Each drive wheel of an indoor robot moves up and down on two upright guides, pressed to the floor by springs. Design the guide; the yearly need is 400.

- It stands between two plates whose facing sides are 170 mm apart. The lower is 4 mm steel, the upper 3 mm aluminium; each has a reamed 8 mm hole for it.
- The wheel's carrier runs on plastic plain bushes of 10 mm bore, two on each guide, 47 mm between centres, the lower one 54 mm above the lower plate at rest. Travel is 14 mm each way.
- A stalled wheel motor twists the carrier with 15 N m, shared by two guides.
- The guides also tie the two plates together, and must come out for repair.
- No lubrication; dust and some damp.

Dry plastic bushes want a smooth, rust-free surface, so the guide is stainless 303, turned and then ground to 10 mm.

Strength is no issue. The motor's twist gives 15 / 0.047 / 2 = 160 N at each bush. Over a 170 mm span that bends the rod with up to 3.7 N m, at the lower end of the travel, or 38 MPa.

The ends do the locating. Spigots of 7.98 mm fit the reamed holes, and the shoulders, 170 mm apart, set the plates' distance. Each spigot is 2.5 mm long, shorter than the thinner plate, so a washer under an M5 end screw clamps the plate and not the spigot. The M5 threads are 16 mm deep.

The shoulder is a narrow ring, about 19 mm² after its chamfer. At 2 kN of screw force it presses the aluminium with about 100 MPa, so the tightening torque has to be limited, to 2 N m (0.2 x 5 mm x 2 kN).

The model, in CadQuery:

```python
"""Guide rod. Its spigots stand in reamed holes of the lower plate (BASE) and the upper one (DECK)."""

import cadquery as cq

SKIRT_Z1 = 203
BASE_Z = 26
BASE_T = 4
BASE_TOP = BASE_Z + BASE_T
DECK_T = 3
DECK_Z = SKIRT_Z1 - DECK_T
ROD_D = 10
SPIGOT_D = 8
SPIGOT_L = 2.5
THREAD_DEPTH = 16
TIGHT = 0.02
PITCH = {3: 0.5, 4: 0.7, 5: 0.8, 6: 1}  # ISO coarse threads


def tapped(body, end, size, depth):
    """Blind threads, with their core holes three pitches deeper."""
    body = body.faces(end).workplane(origin=(0, 0, 0)).hole(size, depth)
    return body.faces(end).workplane(origin=(0, 0, 0)).hole(size - PITCH[size], depth + 3 * PITCH[size])


def turned(points):
    """An outline of (radius, z), revolved about z."""
    return cq.Workplane("XZ").polyline(points).close().revolve(360, (0, 0), (0, 1))


ROD_L = DECK_Z - BASE_TOP

r, spigot, top = ROD_D / 2, (SPIGOT_D - TIGHT) / 2, ROD_L + SPIGOT_L
rod = turned([(0, -SPIGOT_L), (spigot - 0.4, -SPIGOT_L), (spigot, 0.4 - SPIGOT_L), (spigot, 0), (r - 0.3, 0), (r, 0.3),
              (r, ROD_L - 0.3), (r - 0.3, ROD_L), (spigot, ROD_L), (spigot, top - 0.4), (spigot - 0.4, top), (0, top)])
for end in (">Z", "<Z"):
    rod = tapped(rod, end, 5, THREAD_DEPTH)

result = rod
```
